Four steel posts carry the frame of a mobile robot cabinet. Each needs a foot that joins it to the base plate and lets the frame come off again.

- The post is square tube, 30 x 30 x 4 mm, mild steel, standing centred on the foot.
- Below lies a 20 mm plate with a 9 mm hole on the post's axis. An M8 x 30 screw comes up through it from underneath; nobody can reach inside the tube.
- The frame is lowered through openings 44 mm square, centred on the posts.
- Worst load: 400 N sideways on a handle 695 mm above the plate, taken by one pair of posts 240 mm apart. That lifts one foot with about 1.2 kN.
- 1,200 a year.

With no access inside the tube, the foot itself has to be the nut. It is a square of S235 plate, laser cut, with an M8 thread right through its centre; the same steel as the post welds without trouble.

The screw stands 10 mm out of the base plate, so the pad is 10 mm thick and uses all of it. That is 1.25 times the thread's diameter, ample for 1.2 kN.

At 40 mm square it projects 5 mm beyond the tube on every side, a ledge for a fillet weld all round. It still passes the 44 mm opening with 2 mm to spare on each side. The corners are rounded by 3 mm.

CAD program (CadQuery, mm):

```python
"""Post pad."""

import cadquery as cq

PAD = 40
PAD_T = 10

result = (
    cq.Workplane("XY")
    .rect(PAD, PAD)
    .extrude(PAD_T)
    .edges("|Z")
    .fillet(3)
    .faces(">Z")
    .workplane()
    .hole(8)
)
```
